Two electron guns melt different metals side by side in one vacuum pot. When a gun's shutter is shut, metal bounces off it and could fall into the other gun's melt. A screen between the guns must stop that.

Heights count from the pot's steel floor, on which the screen stands.

- Melts: 76 mm to each side of the screen's middle plane. Their openings are 24.8 mm across, at a height of 165.4 mm.
- Shutters: discs 60 mm across on side arms, centred over the melts when shut. The higher one's underside is at 240.8 mm.
- Room: the guns' nearest parts are 24 mm from the middle plane on each side.
- Gas must still flow between both halves of the pot.
- Ultra-high vacuum, baked at 150 °C; no load but its own weight.
- One per system, five systems a year.

Metal flies in straight lines in vacuum, so the screen's height follows from one line: from the near edge of the higher shutter to the far side of the other melt. It crosses the middle plane at 240.8 − 75.4 × 46 / 134.4 = 215 mm. The screen is made exactly that high; metal thrown back by the shutter's arm may still pass over it. Its 150 mm width covers the 60 mm shutters with room to spare.

No such line passes lower than the melts, at 165 mm. The bottom can therefore be open, and an arch 100 mm wide and 110 mm high lets gas through between two legs of 25 mm.

The screen carries nothing, so flat 304L sheet of 3.04 mm is enough, and it takes up little of the 48 mm between the guns. One laser cut gives the whole outline, with the upper corners rounded to 10 mm. The legs' feet are welded to the steel floor, and the part is electropolished with the pot.

CAD program (CadQuery, mm):

```python
"""Source partition. Keeps what one gun's shutter throws back out of the other's pocket; gas passes between its legs.
Drawn lying flat: y is the height above the pot's floor, and z = 0 the middle plane between the guns."""

import cadquery as cq

RIM = 3.04
PARTITION_L, PARTITION_H, PARTITION_LEG, PARTITION_ARCH = 150, 215, 25, 110

arch = (
    cq.Workplane("XY")
    .box(PARTITION_L - 2 * PARTITION_LEG, 2 * PARTITION_ARCH, 2 * RIM)
    .edges("|Z")
    .fillet(10)
)

wall = (
    cq.Workplane("XY")
    .box(PARTITION_L, PARTITION_H, RIM, centered=(True, False, True))
    .edges("|Z and >Y")
    .fillet(10)
    .cut(arch)
)

result = wall
```
